Pressing this handle flat shuts a cabinet door through a toggle; lifting it frees the door. The datum is the pivot of the latch's pawl. Distances run from it along the door towards the grip, heights away from the door, latch shut.

- The door's face is at height -10.
- Two 3 mm pins are held fast in the handle: one at 15 along and 8 high, for the pawl's tongue; one at 44 along and -1.5 high, for a link. Tongue and link are both 9 wide.
- The link's other pin, also 3 mm, at 32 along and 5 high, crosses the whole latch and does not move.
- The handle closes into a channel 18.2 wide, whose floor at height -5 stops it. The channel ends at 55 along.
- About 100 N pulls between its pins, and a hand gives up to 40 N at the tip.
- Visible and often touched. 300 a year.

A die-cast handle would need a die that 300 a year hardly repay, so this one is milled from free-cutting brass, then tumbled and chromed.

It is 18 wide, with 0.1 mm a side in the channel. Two 9.2 mm slots take the pawl's tongue and the link, and 2.98 mm holes grip the pins. A heel reaches down to the channel floor and is the stop. Chamfers of 1.2 mm on its lower edges lead it back in between the cheeks.

The fixed pin crosses the handle's path, so the underside arches over it with 0.8 mm to spare when shut.

Beyond the channel the handle becomes a grip 5.5 thick. It stands 16.5 mm off the door, which leaves room for fingertips, and narrows to 10 mm at a turned-in tip 104 mm from the pawl's pivot.

CAD program (build123d, mm):

```python
"""Latch lever, shut. The pawl's pivot is at x = 1, y = 10; the grip points to -x, and y = 0 is the door's face."""

from build123d import *

LATCH_TOP = 22
PRESS_HOLE = 2.98
SIDE_PLAY = 0.2
KNUCKLE_PIN = (-14, 18)
LEVER_PIN = (-43, 8.5)
KNUCKLE_R, GRIP_UNDER, GRIP_END, GRIP_ROOT, ARCH_TOP, CUTTER_R = LATCH_TOP - KNUCKLE_PIN[1], 16.5, -93, -66, 17.3, 4.5
LEVER_TIP = [(-103, 13.5), (-100.5, 11)]
HEEL = (-46, -39.5)
ARCH = (-35, -27)
BASE_BACK = -54
BASE_FLOOR = 5
LEVER_W = 18
TONGUE_W = 9
LINK_ROOF = 19
LINK_ROOM = -50
FORK_ROOT = -19
LEVER_TAPER = [(-45, LEVER_W / 2), (-59, 6.5), (LEVER_TIP[0][0], 5)]  # x, half width
NOSE_X = 14.5
POCKET_R = 3.3
FORK_R = 1.6
HEEL_LEAD = 1.2  # chamfers on the heel lead the lever back into its channel
CUT = Mode.SUBTRACT


def outline(*corners):
    """A polygon, counter-clockwise; a corner's third number is its radius."""
    with BuildSketch() as s:
        Polygon(*[c[:2] for c in corners], align=None)
        for x, y, radius in (c for c in corners if len(c) == 3):
            fillet(s.vertices().sort_by_distance((x, y, 0))[0], radius)
    return s.sketch


def pocket(start, fits, radius):
    """A milled slot, with side play, that runs out at the latch's front."""
    with BuildSketch() as s, Locations((start, 0)):
        RectangleRounded(NOSE_X - start, fits + SIDE_PLAY, radius, align=(Align.MIN, Align.CENTER))
    return Plane.XZ * s.sketch


def lead_ins(height, width):
    """Section of the chamfers on two edges that run along the latch."""
    with BuildSketch(Plane.YZ) as s, Locations((height, 0)), GridLocations(0, width, 1, 2):
        RegularPolygon(HEEL_LEAD, 4)
    return s.sketch


def lever_profile():
    """Fork, finger grip with a turned-in tip, the heel that stops on the channel's floor, and an arch over the link's fixed pin."""
    end, under, eye = KNUCKLE_PIN[0] + KNUCKLE_R, KNUCKLE_PIN[1] - KNUCKLE_R, KNUCKLE_R - 0.1
    return outline((end, LATCH_TOP, eye), (GRIP_END, LATCH_TOP, 8), *[(*corner, 1) for corner in LEVER_TIP],
                   (GRIP_END + 2, GRIP_UNDER, 6), (GRIP_ROOT, GRIP_UNDER, 10), *[(x, BASE_FLOOR, 3) for x in HEEL],
                   *[(x, ARCH_TOP, CUTTER_R) for x in ARCH], (KNUCKLE_PIN[0] - 2, under, 3), (end, under, eye))


with BuildPart() as p:
    extrude(lever_profile(), LEVER_W / 2, both=True)
    with BuildSketch(Plane.XZ):
        Polygon(*LEVER_TAPER, (LEVER_TAPER[-1][0], LEVER_W / 2), align=None)
        mirror(about=Plane.XZ)
    extrude(amount=LATCH_TOP, dir=(0, 1, 0), mode=CUT)
    extrude(pocket(FORK_ROOT, TONGUE_W, FORK_R), -LATCH_TOP, mode=CUT)
    extrude(pocket(LINK_ROOM, TONGUE_W, POCKET_R), -LINK_ROOF, mode=CUT)
    extrude(lead_ins(BASE_FLOOR, LEVER_W), BASE_BACK, both=True, mode=CUT)
    with Locations(KNUCKLE_PIN, LEVER_PIN):
        Hole(PRESS_HOLE / 2)

result = p.part
```
